Heights are above the bottle's rim, cap closed.
- Job: closes a glass bottle (flat rim, 30 mm bore) and carries four tube fittings, standing still while a collar turns round it.
- PP collar, fitted once and never removed: 37.6 mm opening from 4.5 to 6.9 mm; thread crests 42.6 mm across, which the insert must pass.
- Rim seal: stock EPDM O-ring, 31 × 2.5 mm; about 170 N of clamp.
- Fittings: 1/4-28 UNF nuts with a 0.5 mm tip chamfer, each pressing a 5.1 mm ferrule on a flat floor with about 240 N. Tight, their tips stand 2.7 to 3.1 mm above that floor, with five threads engaged.
- Tubes up to 3.175 mm pass right through.
- Finger sleeves on the nuts are 11.5 mm across and need 4 mm between them.
- Solvent vapour, 1 bar, steam at 121 °C.
- 10,000 a year.

PTFE resists the solvents and slides on the PP collar. It can't be injection moulded, so the outline is turned from rod, and the ports and O-ring groove are milled.

- **Swivel:** a 37.2 mm neck has 0.2 mm of radial play. The 42 mm flange passes the thread crests. The head tapers from 38.4 to 37.2 mm, so it snaps through and stays.
- **Seal:** the groove is 2 mm deep on a 32.2 mm inner wall, which squeezes the ring by 0.46 mm, 18% of its stock cord. The lip inside it lands on the glass and shields the rubber. A 29 mm spigot centres the part.
- **Ports:** a 23 mm circle keeps the 3.3 mm tube holes inside the spigot and leaves 4.8 mm between sleeves. Floors 8.5 mm down give five threads on a tight nut. Thread stops at 7.1 mm, to keep the tap clear of the floor.

The ferrules put about 20 MPa on the floors, so PTFE will creep there and the nuts need retightening.

The model, in CadQuery:

```python
"""Insert."""

import cadquery as cq

SHOULDER_T = 2.4
OPENING_D = 37.6
HEAD_D, HEAD_TOP_D, HEAD_H, HEAD_EDGE_R = 38.4, 37.2, 5, 1
SWIVEL_PLAY, END_PLAY = 0.2, 0.3
FLANGE_D, FLANGE_T = 42, 4.5  # passes the crests of the GL45 thread
SPIGOT_D, SPIGOT_H = 29, 3  # enters the 30 mm bore of a GL45 neck
LIP_H = 0.3  # the lip inside the O-ring stands proud of the flange, lands on the glass and keeps splashes off the rubber
EDGE_BREAK = 0.4
NECK_D = OPENING_D - 2 * SWIVEL_PLAY
HEAD_Z = FLANGE_T + END_PLAY + SHOULDER_T
INSERT_TOP = HEAD_Z + HEAD_H
PORTS, PORT_CIRCLE, PORT_ANGLE, PORT_MOUTH_D = 4, 23, 38, 6.8
UNF_D = 6.35
PORT_DEPTH, TAP_DRILL_D = 8.5, 5.5  # flat-bottomed 1/4-28 port
PORT_THREAD_L = 7.1  # a tap stops 1.5 pitches above the floor, so a plug needs a plain nose
TUBE_HOLE_D = 3.3  # passes 1/8 in tube
GROOVE_D, GROOVE_W, GROOVE_DEPTH = 32.2, 3.2, 2

# Spigot, lip, O-ring groove, flange and neck; the conical head is the barb that snaps through the collar's opening
body = (
    cq.Workplane("XZ")
    .polyline([
        (0, -SPIGOT_H), (SPIGOT_D / 2, -SPIGOT_H), (SPIGOT_D / 2, 0), (GROOVE_D / 2, 0), (GROOVE_D / 2, GROOVE_DEPTH),
        (GROOVE_D / 2 + GROOVE_W, GROOVE_DEPTH), (GROOVE_D / 2 + GROOVE_W, LIP_H), (FLANGE_D / 2, LIP_H),
        (FLANGE_D / 2, FLANGE_T), (NECK_D / 2, FLANGE_T), (NECK_D / 2, HEAD_Z), (HEAD_D / 2, HEAD_Z),
        (HEAD_TOP_D / 2, INSERT_TOP), (0, INSERT_TOP),
    ])
    .close()
    .revolve(360, (0, 0, 0), (0, 1, 0))
    .edges(">Z").fillet(HEAD_EDGE_R)
    .edges("<Z").chamfer(EDGE_BREAK)
    .edges("%CIRCLE").edges(cq.selectors.RadiusNthSelector(-1)).chamfer(EDGE_BREAK)
)

# Ports: thread, flat floor, and the tube's hole right through
result = (
    body.faces(">Z").workplane(origin=(0, 0, INSERT_TOP))
    .polarArray(PORT_CIRCLE / 2, PORT_ANGLE, 360, PORTS)
    .cskHole(UNF_D, PORT_MOUTH_D, 90, depth=PORT_THREAD_L)
    .polarArray(PORT_CIRCLE / 2, PORT_ANGLE, 360, PORTS)
    .cboreHole(TUBE_HOLE_D, TAP_DRILL_D, PORT_DEPTH)
)
```
